In a robot's wrist, a short shaft takes the drive from a mitre gear at one end to a spur gear at the other. Distances are in mm from the mitre pair's apex.

- Mitre gear: 19.5 to 42, then 1.5 of shims; mean tooth radius 20.5.
- Spur gear: 98 to 122, pitch radius 58.
- Both gears have splined bores: 23 teeth, module 0.6, 25°, 13 bore.
- Two 6203 bearings (17 bore, 12 wide), from 46 and from 86; a 28 long spacer ring stands between their inner rings.
- The shaft must hold gears and inner rings endways, and stay 10 or more from the apex.
- 18 N m peak, 8 N m rated, up to 3,000 rpm, in grease.
- 15,000 hours at half speed.
- Two per robot, 600 a year.

Both gears overhang their bearings, so bending matters more than torque. At peak the mitre teeth push with 18 / 0.0205 = 880 N. In the 12.2 mm neck behind the splines that gives about 100 MPa in bending and 50 in torsion, which suits 42CrMo4.

The shaft is turned, 105 mm long, and the splines are hobbed. Each has a neck where the hob runs out, 9 mm long at the spur end and 14 mm at the mitre end. There the collar stands 5.35 mm above the splines' root. With a 9 mm neck it would be 10 mm from the teeth, so only a hob under 24 mm across would clear it, and a 40 mm one reaches 13.6 mm. The 14 mm neck puts the collar 15 mm away. This leaves 9 mm of teeth in the mitre gear, whose flanks bear about 12 MPa at peak.

A 23 mm collar from 43.5 to 46 mm is the one fixed point. The mitre gear's shims rest on one side, and a circlip holds that gear. On the other side a single M6 screw in the shaft's end, with a 22 mm washer under its head, clamps spur gear, bearing, spacer and bearing in a row. For that the 17 mm seat stops 1 mm inside the outer bearing and the shaft ends 0.5 mm inside the gear.

At rated torque the inner bearing carries about 0.8 kN, good for over 20,000 hours.

CAD program (build123d, mm):

```python
"""Cross shaft. z = 0 is its mitre end, 16.5 from the apex, and z runs toward the spur gear."""

import math
from collections import namedtuple
from functools import cache
from build123d import *

def up(z, x=0, y=0):
    return Plane((x, y, z), x_dir=(1, 0, 0), z_dir=(0, 0, 1))


def down(z, x=0, y=0):
    return Plane((x, y, z), x_dir=(1, 0, 0), z_dir=(0, 0, -1))


def right(x, y=0, z=0):
    return Plane((x, y, z), x_dir=(0, 1, 0), z_dir=(1, 0, 0))


def polar(radius, angle):
    return radius * math.cos(math.radians(angle)), radius * math.sin(math.radians(angle))


Bolts = namedtuple("Bolts", "size length plane spots grip")
Holes = namedtuple("Holes", "plane spots d depth thread pitch reamed sink", defaults=(0, 0, False, 0))
METRIC = {3: (0.5, 5.5, 2.5, 3.4), 4: (0.7, 7, 3, 4.5), 5: (0.8, 8.5, 4, 5.5), 6: (1, 10, 5, 6.6), 8: (1.25, 13, 6, 9),
          10: (1.5, 16, 8, 11), 12: (1.75, 18, 10, 13.5), 16: (2, 24, 14, 17.5), 20: (2.5, 30, 17, 22)}
MIDDLE = ((0, 0),)


def tapped(bolts, plane=None, through=0):
    pitch = METRIC[bolts.size][0]
    thread = math.ceil((through or bolts.length - bolts.grip) + 2 * pitch)
    return Holes(plane or bolts.plane.offset(-bolts.grip), bolts.spots, bolts.size, thread + math.ceil(2 * pitch), thread, pitch)


def tap_drill(holes):
    return {(8, 1.25): 6.8, (12, 1.75): 10.2}.get((holes.d, holes.pitch), holes.d - holes.pitch) if holes.thread else holes.d


Bearing = namedtuple("Bearing", "name bore outside width kg")
B6203 = Bearing("ball bearing 6203-2RS C3", 17, 40, 12, 0.065)
SplineSize = namedtuple("SplineSize", "teeth tip bore")
J6_SPLINE = SplineSize(23, 15, 13)
SPLINE_MODULE, SPLINE_ANGLE = 0.6, 25
SPLINE_LAND, SPLINE_NECK, NECK_RAMP, NECK_R = 1, 9, 1.5, 1.5  # from a shaft's shoulder: a land, then the neck in which the hob runs out
Mitre = namedtuple("Mitre", "module teeth face nose heel spline hub shim")
J6_MITRE = Mitre(3, 16, 10, 19.5, 42, J6_SPLINE, 21.5, (15.1, 21))
SHIM = 1.5  # DIN 988 leaves behind each mitre gear set its mesh; those that are taken out go in front of it
CLIPS = {15: (14.3, 1, 20), 30: (28.6, 1.5, 38), 45: (42.5, 1.75, 55), 55: (52, 2, 64)}  # DIN 471 by shaft: groove, thickness, outside
Wheel = namedtuple("Wheel", "y width length bore hub")
J4_WHEEL, J5_WHEEL, J6_WHEEL = Wheel(195, 16, 49, 45, 56), Wheel(161, 16, 39, 30, 40), Wheel(142, 16, 23, 17, 24)
CROSS_BEARINGS_X = (-46, -86)  # 0.8 kN on the inner one at rated torque: over 20000 hours at half speed
CUT = Mode.SUBTRACT


def chamfered(points):
    """The corners of an outline, with each (u, v, -c) opened into a chamfer of c."""
    corners = []
    for before, point, after in zip((points[-1], *points[:-1]), points, (*points[1:], points[0])):
        if len(point) == 3 and point[2] < 0:
            here = Vector(*point[:2])
            corners += [tuple(here - (Vector(*other[:2]) - here).normalized() * point[2])[:2] for other in (before, after)]
        else:
            corners.append(point)
    return corners


def outline(points):
    """A sketch through (u, v), (u, v, radius) or (u, v, -chamfer)."""
    points = chamfered(points)
    with BuildSketch() as sketch:
        Polygon(*[p[:2] for p in points], align=None)
        for point in points:
            if len(point) == 3 and point[2]:
                fillet(sketch.vertices().sort_by_distance(point[:2])[0], point[2])
    return sketch.sketch


def turned(profile, plane=Plane.XY, mode=Mode.ADD):
    """Revolves (radius, height) about the plane's normal."""
    section = Plane(plane.origin, x_dir=plane.x_dir, z_dir=-plane.y_dir) * outline(profile)
    return revolve(section, Axis(plane.origin, plane.z_dir), mode=mode)


def to_axis(line):
    """An open line of (radius, height), closed along the axis."""
    return ((0, line[0][1]), *line, (0, line[-1][1]))


def tools_at(profile, plane, spots=MIDDLE):
    tool = turned(profile, mode=Mode.PRIVATE)
    return [plane.location * Pos(*spot) * tool for spot in spots]


def drill(*patterns):
    tools = []
    for holes in patterns:
        r, core = holes.d / 2, tap_drill(holes) / 2
        mouth = ((holes.sink / 2, 2), (holes.sink / 2, 0), (r, r - holes.sink / 2)) if holes.sink else ((r, 2),)
        wall = ((r, -holes.thread), (core, -holes.thread)) if holes.thread else ()
        tools += tools_at(((0, 2), *mouth, *wall, (core, -holes.depth), (0, -holes.depth - core * math.tan(math.radians(20)))), holes.plane, holes.spots)
    add(tools, mode=CUT)


def spline_root(spline):
    return spline.tip - 4.5 * SPLINE_MODULE


def spline_shift(spline):
    return (spline.tip / SPLINE_MODULE - spline.teeth) / 2 - 1


def groove(r, floor, z, width):
    return (r, z - 0.05), (floor, z - 0.05), (floor, z + width + 0.05), (r, z + width + 0.05)


def clip_groove(d, z, clip=None):
    floor, width, _ = clip or CLIPS[round(d)]
    return groove(d / 2, floor / 2, z, width)


CROSS_NOSE, CROSS_END = J6_MITRE.nose - 3, 121.5  # from the mitre pair's apex
END_THREAD = Bolts(6, 16, Plane.XY, MIDDLE, 2.5)  # in a shaft's end, which stops 0.5 short of its gear's washer


def gap_half_angle(module, teeth, radius, pressure, backlash):
    """Half the angle between two involute teeth at a radius, in degrees."""
    pitch_r = module * teeth / 2
    involute = lambda r: math.tan(a := math.acos(min(1, pitch_r * math.cos(math.radians(pressure)) / r))) - a
    return math.degrees(math.pi / (2 * teeth) + backlash / (2 * pitch_r) - involute(pitch_r) + involute(radius))


def spline_flank(spline, play, *root):
    """Radius and half gap angle, from just inside the hub's bore to just outside the shaft's tips."""
    thinner = play - 2 * SPLINE_MODULE * spline_shift(spline) * math.tan(math.radians(SPLINE_ANGLE))
    return [(d / 2, gap_half_angle(SPLINE_MODULE, spline.teeth, d / 2, SPLINE_ANGLE, thinner)) for d in (*root, spline.bore - 0.1, (spline.bore + spline.tip) / 2, spline.tip + 0.2)]


def toothed(side, teeth):
    """A wheel with its first tooth on +x; the last three places of its flank lie on an arc."""
    step, edges = 360 / teeth, []
    for k in range(teeth):
        rise, fall = ([polar(r, k * step + way * (step / 2 - a)) for r, a in side] for way in (-1, 1))
        edges += [Edge.make_line(rise[-1], fall[-1]), Edge.make_line(fall[0], polar(side[0][0], (k + 0.5) * step + side[0][1]))]
        for line in (rise, fall):
            edges += [Edge.make_three_point_arc(*line[-3:]), *(Edge.make_line(root, line[-3]) for root in line[:-3])]
    with BuildSketch(mode=Mode.PRIVATE) as sketch:
        add(Face(Wire.combine(edges)[0]))
    return sketch.sketch


def cut_shaft_spline(spline, start, end, thinner=0):
    with BuildSketch(up(start), mode=Mode.PRIVATE) as gaps:
        Circle(spline.tip / 2 + 1)
        add(toothed(spline_flank(spline, thinner, spline_root(spline)), spline.teeth), mode=CUT)
    extrude(gaps.sketch, end - start, mode=CUT)


def cut_key_seat(d, key, z):
    with BuildSketch(right(d / 2 - key.sunk, 0, z), mode=Mode.PRIVATE) as seat:
        SlotOverall(key.length, key.width, rotation=90)
    extrude(seat.sketch, key.height, mode=CUT)


SplinedEnd = namedtuple("SplinedEnd", "spline shoulder tip neck", defaults=(SPLINE_NECK,))
Shaft = namedtuple("Shaft", "profile splines keys threads")


def neck_and_teeth(end, overrun=0):
    way = math.copysign(1, end.tip - end.shoulder)
    return end.shoulder + way * SPLINE_LAND, end.shoulder + way * (SPLINE_LAND + end.neck - overrun)


def spline_blank(end, *clips):
    """Land, neck and the blank of the teeth, in the order of rising z."""
    (neck, teeth), tip, root = neck_and_teeth(end), end.spline.tip / 2, spline_root(end.spline) / 2 - 0.05
    grooves = [p for z in clips for p in clip_groove(end.spline.tip, z)]
    ramp = math.copysign(NECK_RAMP, teeth - neck)
    line = ((tip, end.shoulder), (tip, neck), (root, neck + ramp, NECK_R), (root, teeth - ramp, NECK_R), (tip, teeth))
    return (*line, *grooves, (tip, end.tip, -0.8)) if end.tip > end.shoulder else ((tip, end.tip, -0.8), *grooves, *reversed(line))


def shaft_of(profile, ends=(), keys=(), tapped_end=None):
    """A shaft that is laid out in its place, moved back to its own origin. tapped_end: down or up."""
    start, stop = min(p[1] for p in profile), max(p[1] for p in profile)
    splines = [(end.spline, sorted((neck_and_teeth(end, NECK_RAMP + 0.5)[1] - start, end.tip - start))) for end in ends]
    holes = [tapped(END_THREAD, up(stop - start) if tapped_end is up else down(0))] if tapped_end else []
    return Shaft([(r, z - start, *edge) for r, z, *edge in profile], splines, [(d, key, z - start) for d, key, z in keys], holes)


J4_R, J5_R, J6_R = (wheel.bore / 2 for wheel in (J4_WHEEL, J5_WHEEL, J6_WHEEL))
CROSS_NECK = 14  # at the mitre end, so that a 40 mm hob clears the collar
CROSS_ENDS = (SplinedEnd(J6_SPLINE, J6_MITRE.heel + SHIM, CROSS_NOSE, CROSS_NECK), SplinedEnd(J6_SPLINE, B6203.width - CROSS_BEARINGS_X[1] - SPLINE_LAND, CROSS_END))
CROSS_CLIP, CROSS_COLLAR = J6_MITRE.nose - CLIPS[15][1], 23
CROSS_BAR = shaft_of(to_axis((*spline_blank(CROSS_ENDS[0], CROSS_CLIP), (CROSS_COLLAR / 2, CROSS_ENDS[0].shoulder), (CROSS_COLLAR / 2, -CROSS_BEARINGS_X[0]), (J6_R, -CROSS_BEARINGS_X[0]),
                              (J6_R, CROSS_ENDS[1].shoulder, -0.5), *spline_blank(CROSS_ENDS[1]))), CROSS_ENDS, tapped_end=up)


def drive_shaft(shaft, thinner=0):
    with BuildPart() as part:
        turned(shaft.profile)
        for spline, span in shaft.splines:
            cut_shaft_spline(spline, *span, thinner)
        for seat in shaft.keys:
            cut_key_seat(*seat)
        drill(*shaft.threads)
    return part.part


@cache
def make_cross_shaft():
    return drive_shaft(CROSS_BAR)


result = make_cross_shaft()
```
